- Passes the force of a coil spring to a shoulder on a fixed guide tube.
- Guide tube: 22 mm across, stepping down to 20 mm. The step is the shoulder, only 1 mm wide, with 0.2 mm of that lost to a chamfer at its outer edge. The spring lies round the 20 mm part.
- Spring: 2 mm round wire, 20.4 mm inside, 24.4 mm outside; it pushes with 47 to 90 N.
- A sleeve with a 25 mm bore surrounds both and slides over them by 41 mm at every shot. It must not touch this part.
- The spring has 2 mm of length to spare for it.
- Lightly greased, indoors.
- 12 a year.

The middle of the spring's wire lies 11.2 mm from the axis, but the shoulder ends at 11 mm. Pressed straight on it, the round wire could ride over the edge and jam on the larger diameter. A flat ring between them stops that.

The ring's bore is 20.1 mm, an easy fit on the 20 mm part, and small enough to rest on nearly the whole shoulder. Its outside is 24.4 mm, equal to the spring's, so the wire is fully backed and 0.3 mm remains to the sliding sleeve. The shoulder takes 90 N on about 48 mm², or 1.9 MPa, so mild steel will do.

It is 2 mm thick, the length that the spring can spare. The ring is turned and bored on the bar and parted off, then zinc-plated.

The model, in CadQuery:

```python
"""Spring seat."""

import cadquery as cq

GUIDE_D = 22
SLIDE_BUSHES = [(GUIDE_D, 25, 25), (20, 23, 20)]
SPRING_SEAT_T = 2
SPRING_D = 24.4


seat = (
    cq.Workplane("XY")
    .circle(SPRING_D / 2)
    .circle((SLIDE_BUSHES[1][0] + 0.1) / 2)
    .extrude(SPRING_SEAT_T)
)

result = seat
```
